Design the lid of a mower's left steering housing. It keeps rain, hose water and grass off a gear motor and an encoder, and is in full view and full sun.

Datum: kingpin axis and the housing's joint plane; x outboard, y rearward, in mm. The joint's outer outline has corners (−59.5, −52) R8, (21.5, −55) R10, (42, −34) R10, (42, 40) R20, (7.5, 108) R14 and (−59.5, 108) R8. A foam seal 3 wide fills a gap of 1 above the plane.

The gearbox covers x −56 to −16 and y −18 to 40, and rises 29. Behind it lies the motor, 31.5 across, centred at x −36 and 12.5 up; its tags end at y 100.

Two housing posts, at (−35.5, −33) and (−2.5, 62), end 14 up. Each passes a 4.2 mm thread-forming screw from below. 3,000 a year.

The lid carries no load, but it stands in sun and must look tidy. ASA resists weathering and moulds well, so it is an injection-moulded shell with a 2.2 mm roof. The walls are 2.2 mm measured level, so they thin as they lean: the outboard one, 42° from upright, is 1.6 mm thick, which still moulds well and is enough for a lid without load.

The gearbox sets the height. The roof's outside lies 32 mm above the joint plane and its inside 29.8, which leaves 0.8 mm over the gearbox. The walls start on the joint's outline and lean inward to a smaller crown, so the lid leaves its mould freely. The top edge is rounded to 2.5 mm outside and 1.5 inside.

Two 8 mm posts hang from the roof and land on the housing's posts 14 mm up. They, and not the foam, stop the lid, so the seal keeps its 1 mm gap however hard the screws are driven. Each post has a 3.3 mm pilot hole. The screws enter from below, so the outside has no holes.

CAD program (CadQuery, mm):

```python
"""Left pod cover, drawn in the mower's frame: the kingpin axis stands at x 275.5, y 290, and the joint plane lies at z 258."""

import math
import cadquery as cq


def slope(length, degrees):
    return abs(length) * math.tan(math.radians(degrees))


PILOT_42 = 3.3
COVE = 1.5  # radius in the inside corners of a moulding
POD_SEAM = 258
POD_TOP = 290
POD_WAIST = [(216, 238, 8), (297, 235, 10), (317.5, 256, 10), (317.5, 330, 20), (283, 398, 14), (216, 398, 8)]
POD_CROWN = [(216.7, 247, 8), (282, 245, 9), (290, 258, 9), (290, 326, 18), (270, 393, 13), (216.7, 395.5, 8)]
COVER_WALL = 2.2
POD_GAP = 1
POD_SCREWS, POD_POST = [(240, 257), (273, 352)], 272


def outline(points, at=0, by=0):
    """A wire through corners (x, y, radius), counterclockwise, moved inward by `by`."""
    flat = [cq.Vector(x, y, 0) for x, y, _ in points]
    corners = []
    for k, p in enumerate(flat):
        a, b = (p - flat[k - 1]).normalized(), (flat[(k + 1) % len(flat)] - p).normalized()
        p = p + cq.Vector(0, 0, 1).cross(a + b) * (by / (1 + a.dot(b)))
        turn = math.atan2(a.cross(b).z, a.dot(b))
        r = points[k][2] - by
        leg, sag = r * math.tan(turn / 2), r / math.cos(turn / 2) - r
        corners.append([(q.x, q.y) for q in (p - a * leg, p + (b - a).normalized() * sag, p + b * leg)])
    sketch = cq.Workplane("XY", origin=(0, 0, at)).moveTo(*corners[0][0]).threePointArc(*corners[0][1:])
    for start, middle, end in corners[1:]:
        sketch = sketch.lineTo(*start).threePointArc(middle, end)
    return sketch.close().val()


def pegs(places, d, start, end, lean):
    """Feature: round bosses, d across at start, their sides leaning in by `lean` degrees."""
    tall = end - start
    peg = cq.Solid.makeCone(d / 2, d / 2 - slope(tall, lean), tall)
    return cq.Workplane("XY", origin=(0, 0, start)).pushPoints(places).eachpoint(lambda loc: peg.moved(loc), True)


def cores(places, d, start, end):
    """Feature: moulded holes, which narrow from their mouths at start."""
    return pegs(places, d, start, end, 0.6)


def pod_cover_body(by):
    sections = [outline(POD_WAIST, POD_SEAM + POD_GAP, by), outline(POD_CROWN, POD_TOP, by)]
    body = cq.Workplane(obj=cq.Solid.makeLoft(sections, True))
    if by:
        body = body.faces(">Z").workplane(offset=-by).split(keepBottom=True)
    return body.faces(">Z").edges().fillet(COVE if by else 2.5)


def make_left_pod_cover():
    return (
        pod_cover_body(0)
        .cut(pod_cover_body(COVER_WALL))
        .union(pegs(POD_SCREWS, 8, POD_POST, POD_TOP - 1, -1))
        .cut(cores(POD_SCREWS, PILOT_42, POD_POST, POD_TOP - 2.5))
    )


result = make_left_pod_cover()
```
